In the nose of a survey drone this part carries the camera and the battery. Positions are in mm aft of the nose tip. It lies on level ledges at 77 to 86, 144 to 150 and 212 to 236, the last with a 3 mm locating peg at 215.5; another tray begins at 224. At 77 it passes a bulkhead opening 40.6 wide and 4 high. The nose shell leaves 13 each side of centre at 24. The camera stands on top, centred at 56, with an 18 mm lens pointing down and four M2 threads on a 26 mm square; it weighs up to 100 g. The 350 g battery is 44 wide, lies from 89 to 199 behind a 10 mm foam pad on the bulkhead and is held by two 16 × 1 straps; the pad may be 2 to 20 thick to set the balance, which puts the battery's front at 81 to 99. Up to 80 g of trim weight goes as far forward as possible. Manoeuvres reach 4 g. Sixty a year.

Everything here sits on one flat plane, so a flat sheet does the job. I laser-cut it from 2 mm plywood, which is light and glues well to the ledges.

The rear is 60 mm wide for the battery and its straps. From under the battery's front end it narrows to a 40 mm tongue that slides through the bulkhead's opening, then to a 20 mm tip inside the nose. The tip at station 24 is where trim weights move the balance most.

The tongue hangs free ahead of the bulkhead. At 4 g the camera and 80 g of trim bend it with roughly 230 N mm, or 230 / (40 × 2² / 6) = 9 MPa, which plywood takes easily along its face grain. So the grain must run fore and aft when the sheet is cut: across it, thin three-ply breaks at about 10 MPa.

A 19 mm hole clears the lens. Strap slots are 20 × 3 mm, close beside the battery so that the straps pull straight down. Two windows of 24 × 38 mm under the battery save weight. A 3.6 mm hole drops over the peg.

CAD program (FreeCAD, mm):

```python
"""Battery tray. The nose tip is at y = 0 and aft is -y; the underside is at z = 0."""

import FreeCAD as App
import Part
from FreeCAD import Vector

SLIP = 0.3  # all round the peg
M2_HOLE = 2.4
BULKHEAD = (77.4, 79)
PLY = 2
CAMERA_STATION, CAMERA, LENS, CAMERA_SCREWS = 56, (40, 40, 34), (18, 11), 26
BATTERY, BATTERY_PAD = (44, 110, 36), (44, 32, 10)  # the pad is 2 to 20 thick, as the balance asks, so the battery always lies against it
BATTERY_FRONT = BULKHEAD[1] + BATTERY_PAD[2]
STRAP_STATIONS, STRAP = (120, 172), (16, 1)
BATTERY_TRAY, BATTERY_TRAY_WIDTH, TRIM_SEAT = (24, 221), 60, 20  # its tip, ahead of the camera, takes stick-on weights when a lighter camera is flown
PEG_STATION, PEG_D = 215.5, 3
BATTERY_WINDOWS = [(STRAP_STATIONS[0], 24, 38), (STRAP_STATIONS[1], 24, 38)]  # station, wide, long
WINDOW_CORNER = 6


def about(centre, width):
    return centre - width / 2, centre + width / 2


def prism(points, corner):
    """A plate of the ply's thickness with all its corners rounded."""
    wire = Part.makePolygon([Vector(x, y, 0) for x, y in points + points[:1]])
    solid = Part.Face(wire).extrude(Vector(0, 0, PLY))
    uprights = [e for e in solid.Edges if abs(e.Vertexes[0].Z - e.Vertexes[-1].Z) > PLY / 2]
    return solid.makeFillet(corner, uprights)


def hole(x, y, radius):
    return Part.makeCylinder(radius, PLY, Vector(x, y, 0))


def slot(x, y, length, width):
    """A round-ended slot, long in y."""
    r = width / 2
    low, high = about(y, length - width)
    wire = Part.Wire([
        Part.LineSegment(Vector(x + r, low, 0), Vector(x + r, high, 0)).toShape(),
        Part.Arc(Vector(x + r, high, 0), Vector(x, high + r, 0), Vector(x - r, high, 0)).toShape(),
        Part.LineSegment(Vector(x - r, high, 0), Vector(x - r, low, 0)).toShape(),
        Part.Arc(Vector(x - r, low, 0), Vector(x, low - r, 0), Vector(x + r, low, 0)).toShape(),
    ])
    return Part.Face(wire).extrude(Vector(0, 0, PLY))


CAMERA_HOLES = [(x, y) for x in about(0, CAMERA_SCREWS) for y in about(0, CAMERA_SCREWS)]
STRAP_X = BATTERY[0] / 2 + STRAP[1] / 2

(front, rear), half, tongue = BATTERY_TRAY, BATTERY_TRAY_WIDTH / 2, CAMERA[0] / 2
side_points = [(half, -rear), (half, -BATTERY_FRONT - 18), (tongue, -BULKHEAD[1] - 3), (tongue, CAMERA[1] / 2 - CAMERA_STATION - 6),
               (TRIM_SEAT / 2, -front)]
tray = prism(side_points + [(-x, y) for x, y in reversed(side_points)], 2)

cuts = [hole(0, -CAMERA_STATION, LENS[0] / 2 + 0.5)]
cuts += [hole(x, y - CAMERA_STATION, M2_HOLE / 2) for x, y in CAMERA_HOLES]
cuts += [slot(side * STRAP_X, -s, STRAP[0] + 4, 3) for s in STRAP_STATIONS for side in (1, -1)]
cuts.append(hole(0, -PEG_STATION, PEG_D / 2 + SLIP))
for station, wide, long in BATTERY_WINDOWS:
    (left, right), (aft, fore) = about(0, wide), about(-station, long)
    cuts.append(prism([(left, aft), (right, aft), (right, fore), (left, fore)], WINDOW_CORNER))

result = tray.cut(cuts)
Part.show(result)
```
